- Joins an air piston to the cross bar that works a gripper's jaws. It pushes with up to 141 N, pulls with up to 14 N, and slides 9.4 mm each grip, about a million times a year. A knock on one jaw bends its front end, inside the cross bar, with up to 1.4 N m.
- Datum: the rear face of the cross bar, which is 7 mm thick and tapped M5 right through.
- Bush: 6 mm bore, 16.3 to 24.3 mm behind the datum with the jaws open.
- Piston: a 6 mm socket from 39.3 to 51.3 mm, with an M3 screw entering 4.5 mm at its bottom. Air must not leak past that screw.
- A urethane stop with a 5.7 mm bore grips the rod just ahead of the socket.
- It is tightened from the piston end with 1.3 N m. 3,000 a year.

A million strokes a year in a plain bush ask for a hard, smooth surface that doesn't rust. I turn the rod from 420 stainless, harden and temper it, and grind it centreless to 5.97 mm, which leaves 0.03 mm in the bush and stretches the urethane stop.

The front end is an M5 stud, 8 mm long. A 2 mm relief at its root lets the shoulder seat squarely on the cross bar, and 5 mm of thread engages. The relief, 3.8 mm across, is the thinnest section. If it took the knock's whole 1.4 N m, it would see 260 MPa, which the hardened steel stands.

The body is 51.3 mm long, so it ends at the bottom of the piston's socket. That end has an M3 thread, 6 mm deep in a 7 mm hole. The O-ring groove starts 8.5 mm from the end, beyond the drill point, so its 4.5 mm core is solid. A 4.5 × 1 ring there closes the leak path past the screw.

The part in CadQuery (millimetres):

```python
"""Rod. Shoulder at z = 0, M5 stud toward -z. A key in the piston screw drives it home in the knuckle, the cross bar that two links join to the jaws."""

import math
import cadquery as cq

M3, M4, M5 = 3, 4, 5
PITCH = {M3: 0.5, M4: 0.7, M5: 0.8}
DRILL_POINT = 140
LEAD_IN = 0.3
BARE_STROKE = 15
FRONT_WALL = 4
SOCKET_DEPTH = 12
ROD_SIZE = 6
ROD_D = ROD_SIZE - 0.03
STUD_LENGTH, RELIEF_D, RELIEF_WIDTH = 8, 3.8, 2
ROD_THREAD, ROD_DRILLED = 6, 7
ROD_RING_BORE = 4.5
ROD_GROOVE_AT, ROD_GROOVE_WIDTH = 8.5, 1.5  # from the rod's rear end
FLANGE_THICKNESS = 1
PIVOT_AT, PIVOT_PITCH = 49.5, 14
JAW_OPEN = 17
TAIL_BACK, TAIL_OUT, TAIL_D = 15.5, 11.7, 7
LINK_PITCH = 9.525
KNUCKLE_PITCH = 18.7  # the links stop 11 degrees short of dead centre
SPRING_AT = FRONT_WALL + FLANGE_THICKNESS
SPIGOT_AT = SPRING_AT + BARE_STROKE


def toggle(opening):
    """The knuckle's x, with each jaw open by so many degrees."""
    angle = math.radians(opening)
    tail_x = -PIVOT_AT + TAIL_BACK * math.cos(angle) + TAIL_OUT * math.sin(angle)
    tail_y = -PIVOT_PITCH / 2 + TAIL_BACK * math.sin(angle) - TAIL_OUT * math.cos(angle)
    lean = math.asin((-tail_y - KNUCKLE_PITCH / 2) / LINK_PITCH)
    return tail_x + LINK_PITCH * math.cos(lean)


KNUCKLE_X = toggle(JAW_OPEN)
SHOULDER_X = KNUCKLE_X + TAIL_D / 2
ROD_LENGTH = SPIGOT_AT + SOCKET_DEPTH - SHOULDER_X


def ring(outer, inner, top, width):
    """A flat ring, from z = top downward."""
    return cq.Workplane("XY", origin=(0, 0, top)).circle(outer / 2).circle(inner / 2).extrude(-width)


def tapped_hole(size, thread, drilled):
    """A blind tapped hole from z = 0 downward: lead-in, thread, tap drill and its point."""
    major, core = size / 2, (size - PITCH[size]) / 2
    point = core / math.tan(math.radians(DRILL_POINT / 2))
    return (
        cq.Workplane("XZ")
        .polyline([(0, 0), (0, -drilled - point), (core, -drilled), (core, -thread), (major, -thread),
                   (major, -LEAD_IN / 2), (major + LEAD_IN / 2, 0)])
        .close()
        .revolve(360, (0, 0, 0), (0, 1, 0))
    )


stud = (
    cq.Workplane("XY")
    .circle(M5 / 2)
    .extrude(-STUD_LENGTH)
    .faces("<Z")
    .edges()
    .chamfer((M5 - RELIEF_D) / 2)
    .cut(ring(M5 + 1, RELIEF_D, 0, RELIEF_WIDTH))
)

rod = (
    cq.Workplane("XY")
    .circle(ROD_D / 2)
    .extrude(ROD_LENGTH)
    .faces(">Z")
    .edges()
    .chamfer(LEAD_IN)
    .union(stud)
    .cut(ring(ROD_SIZE, ROD_RING_BORE, ROD_LENGTH - ROD_GROOVE_AT, ROD_GROOVE_WIDTH))
    .cut(tapped_hole(M3, ROD_THREAD, ROD_DRILLED).translate((0, 0, ROD_LENGTH)))
)

result = rod
```
